The rod carries thrust from a 125 mm piston to a coupling, 6.75 kN pushing and 6.19 kN pulling. Taking the piston's front face as datum, the coupling seats 135 mm ahead, on a 0.8 mm tab washer that locks it by two tabs bent back onto the rod's spanner flats, with an M22 × 2.5 male thread 18 mm long and a loose 17 mm stud head that reaches 25.4 mm into the rod; behind the datum the piston offers a 22 mm bore through an 11 mm web, then a room 44 mm wide and 23 mm deep. A 36 mm bush and lip seal guide the rod, their housing ending 115 mm ahead of the datum when the rod is fully in; a spanner must hold the rod while the coupling is tightened, the air is that of a clean room, and 400 are made a year.

Bright C45 bar, turned at both ends, ground and hard chromed, gives the seal a hard running surface at 35.95 mm.

The front end is tapped M22 for 30 mm and drilled 36 mm deep. The tap drill of 19.5 mm leaves the 17 mm stud head 1.25 mm of free space all round. Two flats, 32 mm across and 15 mm long, take the spanner. The tip is reduced to 35 mm, and the full diameter ends 116.5 mm from the piston, so neither flats nor step enter the seal even with the rod fully in.

At the rear a 22 mm spigot centres the piston, with a groove for a 2 mm O-ring that stops air leaking along it. An M20 × 1.5 tail takes a lock nut. The thread relief, 17.6 mm in diameter, is the smallest section: 6,190 / 243 = 25 MPa in tension.

The model, in CadQuery:

```python
"""Piston rod."""

from math import radians, tan
import cadquery as cq

DRILL_POINT = 140
MOUTH = 0.3  # countersink of a tapped hole
EDGE = 0.5  # lead-in and edge break of turned pieces
SLIP = 0.04
PISTON_T = 34
ROD_D, ROD_PLAY = 36, 0.08  # the chrome takes 0.03 of the play
SPIGOT_D = 22
PISTON_NUT_SUNK = 23
ROD_L, ROD_TIP_D, ROD_TIP_L, ROD_FLATS, ROD_FLATS_L = 135, 35, 17, 32, 15
ROD_THREAD = 22
ROD_TAP = (30, 36)
ROD_DRILL = 19.5
TAIL_THREAD = 20
TAIL_L = 33
SPIGOT_L = PISTON_T - PISTON_NUT_SUNK - 3
TAIL_RELIEF = (17.6, -SPIGOT_L - 3, 3)
SPIGOT_GROOVE = (18.9, -5.2, 2.7)
TAIL_R, SPIGOT_R, ROD_R, TIP_R = TAIL_THREAD / 2, (SPIGOT_D - SLIP) / 2, (ROD_D - ROD_PLAY) / 2, ROD_TIP_D / 2
ROD_OUT = [
    (0, -TAIL_L), (TAIL_R - 1.2, -TAIL_L), (TAIL_R, -TAIL_L + 1.2), (TAIL_R, -SPIGOT_L),
    (SPIGOT_R - EDGE, -SPIGOT_L), (SPIGOT_R, -SPIGOT_L + EDGE), (SPIGOT_R, 0),
    (ROD_R - EDGE, 0), (ROD_R, EDGE), (ROD_R, ROD_L - ROD_TIP_L - 1.5),
    (TIP_R, ROD_L - ROD_TIP_L), (TIP_R, ROD_L - EDGE), (TIP_R - EDGE, ROD_L), (0, ROD_L),
]


def groove(root, z, width, to):
    """A groove from its root diameter out to another diameter."""
    return cq.Workplane("XY", origin=(0, 0, z)).circle(to / 2).circle(root / 2).extrude(width)


def point(d):
    return d / 2 / tan(radians(DRILL_POINT / 2))


def tapped(d, depths, drill, z):
    """A blind thread into -z: the depths of thread and drill."""
    thread, depth = depths
    return (
        cq.Workplane("XZ", origin=(0, 0, z))
        .polyline([
            (0, -depth - point(drill)), (drill / 2, -depth), (drill / 2, -thread), (d / 2, -thread),
            (d / 2, -MOUTH), (d / 2 + MOUTH, 0), (0, 0),
        ])
        .close()
        .revolve(360, (0, 0, 0), (0, 1, 0))
    )


rod = cq.Workplane("XZ").polyline(ROD_OUT).close().revolve(360, (0, 0, 0), (0, 1, 0))
for ring in (TAIL_RELIEF, SPIGOT_GROOVE):
    rod = rod.cut(groove(*ring, ROD_D))
rod = rod.cut(tapped(ROD_THREAD, ROD_TAP, ROD_DRILL, ROD_L))

# spanner flats, their edges broken for the tabs
flat = (
    cq.Workplane("YZ", origin=(0, 0, ROD_L))
    .polyline([
        (ROD_FLATS / 2, -ROD_FLATS_L), (ROD_D, -ROD_FLATS_L), (ROD_D, 0),
        (ROD_FLATS / 2 - EDGE, 0), (ROD_FLATS / 2, -EDGE),
    ])
    .close()
    .extrude(ROD_D, both=True)
)
rod = rod.cut(flat).cut(flat.mirror("XZ"))

result = rod
```
